Background: the vertical axis of a surveying instrument turns in two angular contact bearings, back to back, which this part holds in an aluminium housing. Datum: the top face of the upper bearing; up is positive.
- Bearings: 47 x 12, from 0 to -12 and from -24 to -36. They may not work loose or tilt between -20 and +50 °C. Axial load up to 340 N.
- Housing: bore 78, top face at -2, four M4 threads on radius 48, at 45° and every 90°.
- Ring-shaped circuit board, 83 x 48, underside at +5, three M2 screws on radius 28 at 90°, 210° and 330°. Its tracks must not touch metal.
- Four read heads, feet at +3, every 90° from 0°; two M2.5 screws each, 47.5 out and 7 to either side.
- A 6 mm cable bush on radius 45.5, at 22.5°.
- Nothing below -36.
- 600 a year.

The bearings decide the material. In aluminium a 47 mm seat would grow 0.016 more than the bearing at +50 °C and lose a press fit of 0.01, so the sleeve is 42CrMo4, turned from tough-hardened tube.

Both seats are 46.99. They and the shoulders between them are ground in one holding, so the bearings share one axis. The shoulder has a bore of 42 and bears 340 N on about 350 mm², or 1 MPa. An outside diameter of 55 leaves walls of 4.

A flange of 104 x 5 takes the housing's screws and the read heads. Under it a pilot of 77.96 centres the sleeve. In frost the aluminium housing closes on it by 78 x 11.5e-6 x 40 = 0.036, just within the 0.04 of play.

The board stands on three pads, 5 across and 1 high, milled on a raised ring, so its tracks lie clear of the steel.

CAD program (FreeCAD, mm):

```python
"""Sleeve."""

import math
import FreeCAD as App
import Part
from FreeCAD import Vector

CASE_BORE = 78
BEARING_D = 47
BEARING_W = 12
SLEEVE_BORE = BEARING_D - 0.01
MOUNT_D = 104
MOUNT_LOW = -2
MOUNT_TOP = 3
MOUNT_BOLT_R = 48
HEAD_R, HEAD_SPAN, ANGLE_BOARD_Z = 47.5, 7, 5
BOARD_PAD_R, BOARD_PAD_D, BOARD_PAD_H = 28, 5, 1  # three pads hold the angle board's tracks clear of the metal
BEARING_SPAN = 24
PITCH = {2: 0.4, 2.5: 0.45, 3: 0.5, 4: 0.7, 5: 0.8, 6: 1}


def polar(r, angle):
    return r * math.cos(math.radians(angle)), r * math.sin(math.radians(angle))


def around(r, count, first=0):
    return [polar(r, first + k * 360 / count) for k in range(count)]


def turn(*corners):
    """Revolves corners (diameter, height); a third number chamfers its corner."""
    ends = [Vector(c[0] / 2, 0, c[1]) for c in corners]
    points = []
    for i, corner in enumerate(corners):
        here = ends[i]
        if len(corner) > 2:
            for neighbour in (ends[i - 1], ends[(i + 1) % len(ends)]):
                points.append(here + (neighbour - here).normalize() * corner[2])
        else:
            points.append(here)
    half = Part.Face(Part.makePolygon(points + points[:1]))
    return half.revolve(Vector(0, 0, 0), Vector(0, 0, 1), 360)


def holes(z, spots, d, depth):
    return [Part.makeCylinder(d / 2, depth, Vector(x, y, z - depth)) for x, y in spots]


def taps(z, spots, d, depth):
    """Threaded holes; the core drill of a thread goes three pitches further."""
    pitch = PITCH[d]
    return holes(z, spots, d, depth) + holes(z - depth, spots, core_drill(d, pitch), 3 * pitch)


def core_drill(d, pitch):
    return round((d - pitch) * 20) / 20


SLEEVE_TURN, DUCT_R, DUCT_D = -22.5, 45.5, 6
MOUNT_BOLTS = holes(MOUNT_TOP, around(MOUNT_BOLT_R, 4, 45), 4.5, MOUNT_TOP - MOUNT_LOW)
HEAD_TAPS = [b.rotated(Vector(0, 0, 0), Vector(0, 0, 1), 90 * k) for k in range(4)
             for b in taps(MOUNT_TOP, [(HEAD_R, -HEAD_SPAN), (HEAD_R, HEAD_SPAN)], 2.5, 6)]
BOARD_PAD_ANGLES, BOARD_RING_D, BOARD_RING_Z = (90, 210, 330), 62, ANGLE_BOARD_Z - BOARD_PAD_H
ANGLE_BOARD_SPOTS = [polar(BOARD_PAD_R, a) for a in BOARD_PAD_ANGLES]
ANGLE_BOARD_TAPS = taps(ANGLE_BOARD_Z, ANGLE_BOARD_SPOTS, 2, 5)
SLEEVE_DUCT = holes(MOUNT_TOP, [polar(DUCT_R, -SLEEVE_TURN)], DUCT_D, MOUNT_TOP - MOUNT_LOW)
MOUNT_FACE = [(MOUNT_D, MOUNT_LOW, 0.4), (MOUNT_D, MOUNT_TOP, 0.4), (BOARD_RING_D, MOUNT_TOP), (BOARD_RING_D, BOARD_RING_Z)]
SLEEVE_END, SLEEVE_D, SHOULDER_BORE = -BEARING_SPAN - BEARING_W, 55, 42


def board_pads():
    return [Part.makeCylinder(BOARD_PAD_D / 2, BOARD_PAD_H, Vector(x, y, BOARD_RING_Z)) for x, y in ANGLE_BOARD_SPOTS]


p = turn((SLEEVE_BORE, SLEEVE_END, 0.5), (SLEEVE_D, SLEEVE_END, 0.5), (SLEEVE_D, MOUNT_LOW - 2.5), (CASE_BORE - 0.04, MOUNT_LOW - 2.5, 0.5), (CASE_BORE - 0.04, MOUNT_LOW), *MOUNT_FACE,
         (SLEEVE_BORE, BOARD_RING_Z, 0.5), (SLEEVE_BORE, -BEARING_W), (SHOULDER_BORE, -BEARING_W), (SHOULDER_BORE, -BEARING_SPAN), (SLEEVE_BORE, -BEARING_SPAN))
p = p.multiFuse(board_pads()).removeSplitter()
p = p.cut(MOUNT_BOLTS + HEAD_TAPS + ANGLE_BOARD_TAPS + SLEEVE_DUCT)

result = p
Part.show(result)
```
